This piece joins a carriage to the customer's tool, bridging a fixed cover between them. Datum: carriage middle; x along travel, z from the stage's mounting face.

- Carriage: two ribs at y = ±67.5, 8 mm wide, 112 mm long, tops at z = 55. M4 threads at x = -50, 0, 50; 4 mm pins at x = -25, 4 mm proud.
- Cover: 125 mm wide, top at z = 58.
- Tool face at z = 70: M6 on a staggered 25 mm grid, four M5 on a 150 mm square, two 6 mm pins at y = ±35.
- Connector block on the +y side: M4 at x = 59 and 81, z = 64.
- End shoes hang from z = 55 on M3 screws at x = ±90, y = ±70.
- Two leads, up to 3.9 mm thick, leave toward +y at x = 19 and 31, z = 37.
- Hide the carriage's wings, which reach y = ±71.5 between z = 34 and 42.
- Load normal to the face: 28 N working, 1,000 N in an emergency stop.
- 60 a year.

I mill it from 6061 as a 200 × 165 mm bridge, 10 mm thick over the cover, with 2 mm of air below. Over the 127 mm between the ribs, 28 N bends it about 0.001 mm. The emergency load gives 1,000 × 127 / 4 = 32 N·m, or about 10 MPa. Ten millimetres also gives the M6 threads a good length.

The tool's pin holes are blind, 7 mm deep, so no pin can drop onto the cover. They are reamed to 6.02 mm for a sliding fit. Six M4 screws sit in counterbores, with their heads below the tool face.

Skirts 5.5 mm thick reach down to z = 24.5 and hide the wings. The one on the connector side has a notch 16 mm wide, open at the bottom, so the saddle can be lowered over leads that are already in place. The M4 side threads form two groups of four at 22 mm pitch; the connector block uses two.

CAD program (FreeCAD, mm):

```python
"""Tool saddle."""

import FreeCAD as App
import Part
from FreeCAD import Vector

CUTTER_R = 3.5  # inside corners of milled pockets
DOWEL_FIT = 0.02  # a dowel's hole is reamed so much under its size in one piece, and over it in the other
SADDLE_L, SADDLE_W, SADDLE_TOP, SADDLE_T = 200, 165, 70, 10
SKIRT_Y, SKIRT_Z = 77, 24.5
GRID = 25  # table holes M6 at 25
TABLE_HOLES = [(i * GRID, j * GRID) for i in range(-3, 4) for j in range(-2, 3) if (i + j) % 2 == 0]
DOWEL_Y, DOWEL_HOLE = 35, 6 + DOWEL_FIT
DOWEL_DEPTH = 7
SIDE_HOLE_X, SIDE_HOLE_Z, SIDE_HOLE_DEPTH = (15, 37, 59, 81), 64, 9
RISER_SCREW_X, RISER_Y, RISER_SCREW_SEAT = (-50, 0, 50), 67.5, 61
RISER_T = 8
RISER_TOP = 55
RISER_DOWEL_X = -25
CHANNEL_X = 25
CHANNEL_W = 16
PORT_Z = 42
SHOE_SCREW = (90, 70)
PITCH = {3: 0.5, 4: 0.7, 5: 0.8}
CLEAR = {4: 4.5}
COUNTERBORE = {4: 8}
BOTH = (-1, 1)
PY = Vector(0, 1, 0)
UP = Vector(0, 0, 1)
DOWN = Vector(0, 0, -1)


def paired(values):
    return sorted(s * v for v in values for s in BOTH)


def bore(face, points, *outline):
    """Cylinders and cones through the (radius, z) corners, at the points with their z along face."""
    solids = []
    for p in points:
        for (r0, z0), (r1, z1) in zip(outline, outline[1:]):
            if z0 == z1:
                continue
            start = Vector(*p) + face * z0
            if r0 == r1:
                solids.append(Part.makeCylinder(r0, z0 - z1, start, face * -1))
            else:
                solids.append(Part.makeCone(r0, r1, z0 - z1, start, face * -1))
    return solids


def drill(face, points, d, depth, blind=False):
    """Holes in the face that looks along `face`; a blind one ends in the drill's point."""
    return bore(face, points, (d / 2, 0), (d / 2, -depth), (0, -depth - 0.3 * d * blind))


def tap(face, points, d, depth):
    """Blind threads, drilled three pitches deeper."""
    core, drilled = (d - PITCH[d]) / 2, depth + 3 * PITCH[d]
    return bore(face, points, (d / 2, 0), (d / 2, -depth), (core, -depth), (core, -drilled), (0, -drilled - 0.6 * core))


def counterbore(face, points, d, sink, depth):
    return bore(face, points, (COUNTERBORE[d] / 2, 0), (COUNTERBORE[d] / 2, -sink), (CLEAR[d] / 2, -sink), (CLEAR[d] / 2, -depth))


RISER_SCREWS = [(x, s * RISER_Y) for s in BOTH for x in RISER_SCREW_X]
CORNERS = [(e, s) for s in BOTH for e in BOTH]

edge, under, inner = SADDLE_W / 2, SADDLE_TOP - SADDLE_T, RISER_Y - RISER_T / 2
half = [(inner, under), (inner, RISER_TOP), (SKIRT_Y, RISER_TOP), (SKIRT_Y, SKIRT_Z),
        (edge, SKIRT_Z), (edge, SADDLE_TOP)]
outline = half + [(-y, z) for y, z in reversed(half)]
wire = Part.makePolygon([Vector(-SADDLE_L / 2, y, z) for y, z in outline + outline[:1]])
saddle = Part.Face(wire).extrude(Vector(SADDLE_L, 0, 0))

holes = drill(UP, [(*p, SADDLE_TOP) for p in TABLE_HOLES], 6, SADDLE_T)
holes += drill(UP, [(0, s * DOWEL_Y, SADDLE_TOP) for s in BOTH], DOWEL_HOLE, DOWEL_DEPTH, blind=True)
holes += tap(UP, [(e * 3 * GRID, s * 3 * GRID, SADDLE_TOP) for e, s in CORNERS], 5, 8)
holes += counterbore(UP, [(*p, SADDLE_TOP) for p in RISER_SCREWS], 4, SADDLE_TOP - RISER_SCREW_SEAT, SADDLE_TOP - RISER_TOP)
holes += tap(PY, [(x, edge, SIDE_HOLE_Z) for x in paired(SIDE_HOLE_X)], 4, SIDE_HOLE_DEPTH)
holes += drill(DOWN, [(RISER_DOWEL_X, s * RISER_Y, RISER_TOP) for s in BOTH], 4 + DOWEL_FIT, 5.5, blind=True)
holes += tap(DOWN, [(e * SHOE_SCREW[0], s * SHOE_SCREW[1], RISER_TOP) for e, s in CORNERS], 3, 7)

# the leads come out behind the plugs
port = Part.makeBox(CHANNEL_W, edge - SKIRT_Y, PORT_Z, Vector(CHANNEL_X - CHANNEL_W / 2, SKIRT_Y, 0))
port = port.makeFillet(CUTTER_R, [e for e in port.Edges
                                  if e.CenterOfMass.z > PORT_Z - 0.01 and e.BoundBox.YLength > 1])

result = saddle.cut(holes + [port])
Part.show(result)
```
